Two flanges frame the toggle mechanism of a breaker; one design should serve both sides, 20,000 a year. Points are (up, forward) in mm from the handle's pivot.

- Lever pins with 4 mm tails: (29, 24), (−43.5, 5.5), (−74, 17).
- Studs with 4.5 mm tails: handle (0, 0), crank (−2, −28), crank stop (−18.3, −33.2).
- Locating rods, 6 mm: (−28, 2.3), (40, 6).
- Two opposite 5.9 mm drive rods swing 24° about the crank stud at 17 mm radius. One is centred on (−16.8, −19.7).
- Across the mechanism, cranks end 21.6 mm from its middle and handle arms begin at 24.7. On each crank a rivet head, 6.75 mm across, stands out to 22.9 mm and swings between (7, −12.4) and (12.6, −17.4).
- Main springs, 20 mm across and 14.4 mm from the middle, swing between (−9, 6)–(−17, 36) and (4, 5)–(17, 36).
- The flanges stop the handle. At off, its 5 mm pin is at (−29.3, 23.5). At on, 25° above forward, its yoke's upper face is 14.5 mm above its centre line, 42 to 46 mm out.
- The hand may apply 250 N, 89.5 mm out.
- A fork slides at 25.1 forward, below −31 up.

Every fixed pivot of the mechanism hangs on this plate, so the holes must agree with each other. Piercing them in one die does that. I blank the flange from 2.5 mm S355 and zinc plate it. It fits the 3.1 mm between cranks and handle arms, and being flat it serves either side.

The springs reach 14.4 + 10 = 24.4 mm from the middle, right through the plane of the flange. A wide notch, open to the front, lets them swing.

Above the notch a horn meets the yoke at on. Below it a sloping edge catches the handle's pin at off. The hand's 250 × 89.5 mm = 22.4 N m puts 22.4 / 0.044 / 2 = 254 N on each horn.

A leg reaches back to the crank stud and its stop. One drive rod crosses this leg, through a slot of 15 x 8 mm; the other passes beside it. The crank's rivet head reaches into the plane of the flange, so the edge above the leg is cut back and clears it by 0.8 mm. The lower front edge is straight, at 25 mm, and carries the fork. Tail holes have 0.1 mm of play before riveting.

The part in FreeCAD (millimetres):

```python
"""Flange. The springs swing in its notch. The handle stops on the horn at ON, and on the seat of the reset pin at OFF."""

import FreeCAD as App
import Part
from FreeCAD import Vector
from math import atan2, cos, degrees, radians, sin, tan

ROTOR_Y, ROTOR_Z = 30, 33
ROD_D = 6
COUPLING = (-10.4, 13.4)
TILT = 15
OPEN = 20
WIPE = 4
PIVOT_Y = 32
PIVOT_Z = 61
SWING = 25
SHEET = 2.5
FLANGE_TOP = 25
AXIS = (ROTOR_Y - PIVOT_Y, ROTOR_Z - PIVOT_Z)
CRADLE = (29, 24)
LOCK = (-43.5, 5.5)
CATCH = (-74, 17)
ALIGN = [(-28, 2.3), (40, 6)]
CRANK_RIM = 6.5
PIN_D = 5
RUN = 0.1
RESET = (-29.3, 23.5)
YOKE_U = 14.5
YOKE_V = (42, 46)
STUD_D = 6.5
STUD_TAIL = 4.5
FRAME_PIN = (6, 4)


def turned(point, angle, about=(0, 0)):
    u, v, a = point[0] - about[0], point[1] - about[1], radians(angle)
    return about[0] + u * cos(a) - v * sin(a), about[1] + u * sin(a) + v * cos(a)


def heading(start, end):
    return degrees(atan2(end[1] - start[1], end[0] - start[0]))


def along(start, length, angle):
    return turned((start[0] + length, start[1]), angle, start)


RODS = [turned(COUPLING, TILT + OPEN + a) for a in (0, 180)]
ROTOR_STOP = turned((AXIS[0] + 14, AXIS[1] + CRANK_RIM + STUD_D / 2), heading((0, 0), RODS[0]), AXIS)


def outline(corners):
    """A face from corners (x, y, radius), in either order."""
    points = [Vector(x, y, 0) for x, y, radius in corners]
    arcs = []
    for i, (x, y, radius) in enumerate(corners):
        corner = points[i]
        back = (points[i - 1] - corner).normalize()
        ahead = (points[(i + 1) % len(points)] - corner).normalize()
        half = back.getAngle(ahead) / 2
        reach = radius / tan(half)
        middle = corner + (back + ahead).normalize() * (radius / sin(half) - radius)
        arcs.append((corner + back * reach, middle, corner + ahead * reach))
    edges = []
    for arc, following in zip(arcs, arcs[1:] + arcs[:1]):
        edges.append(Part.Arc(*arc).toShape())
        edges.append(Part.LineSegment(arc[2], following[0]).toShape())
    return Part.Face(Part.Wire(edges))


def slot(length, width):
    """A face with round ends, centred, along x."""
    r = width / 2
    x = length / 2 - r
    return Part.Face(Part.Wire([
        Part.LineSegment(Vector(-x, -r, 0), Vector(x, -r, 0)).toShape(),
        Part.Arc(Vector(x, -r, 0), Vector(x + r, 0, 0), Vector(x, r, 0)).toShape(),
        Part.LineSegment(Vector(x, r, 0), Vector(-x, r, 0)).toShape(),
        Part.Arc(Vector(-x, r, 0), Vector(-x - r, 0, 0), Vector(-x, -r, 0)).toShape(),
    ]))


def plate(face, thickness, *holes):
    """A flat piece; holes are (diameter, points)."""
    piece = face.extrude(Vector(0, 0, thickness))
    for d, points in holes:
        for x, y in points:
            piece = piece.cut(Part.makeCylinder(d / 2, thickness + 2, Vector(x, y, -1)))
    return piece


horn = [(*turned((YOKE_U, v), -SWING), r) for v, r in ((YOKE_V[1] + 2, 1), (YOKE_V[0] - 2.5, 1.3))]
seat = along(RESET, PIN_D / 2, 213)
corners = [(CATCH[0] - 6.5, 11, 4), (-50, -2, 5), (-35, -5, 3), (-26.5, -39, 5), (5, -39, 5), (0.5, -9.3, 3), (47, -1, 5), (47, 14, 5), (39, 35, 3), *horn, (24, 31, 3), (13, 6, 4), (-17, 6, 4),
           (*along(seat, -7, 123), 3), (*along(seat, (FLANGE_TOP - seat[1]) / sin(radians(123)), 123), 1.3), (CATCH[0] - 6.5, FLANGE_TOP, 4)]
flange = plate(outline(corners), SHEET, (FRAME_PIN[1] + RUN, [CRADLE, LOCK, CATCH]), (ROD_D + RUN, ALIGN), (STUD_TAIL + RUN, [(0, 0), AXIS, ROTOR_STOP]))

# way of the coupling rod
Z = Vector(0, 0, 1)
rotor = App.Placement(Vector(*AXIS, -1), App.Rotation(Z, TILT + (OPEN - WIPE) / 2))
coupling = App.Placement(Vector(*COUPLING, 0), App.Rotation(Z, heading((0, 0), COUPLING) + 90))
way = slot(15, 8).extrude(Vector(0, 0, SHEET + 2)).transformed((rotor * coupling).toMatrix())

result = flange.cut(way)
Part.show(result)
```
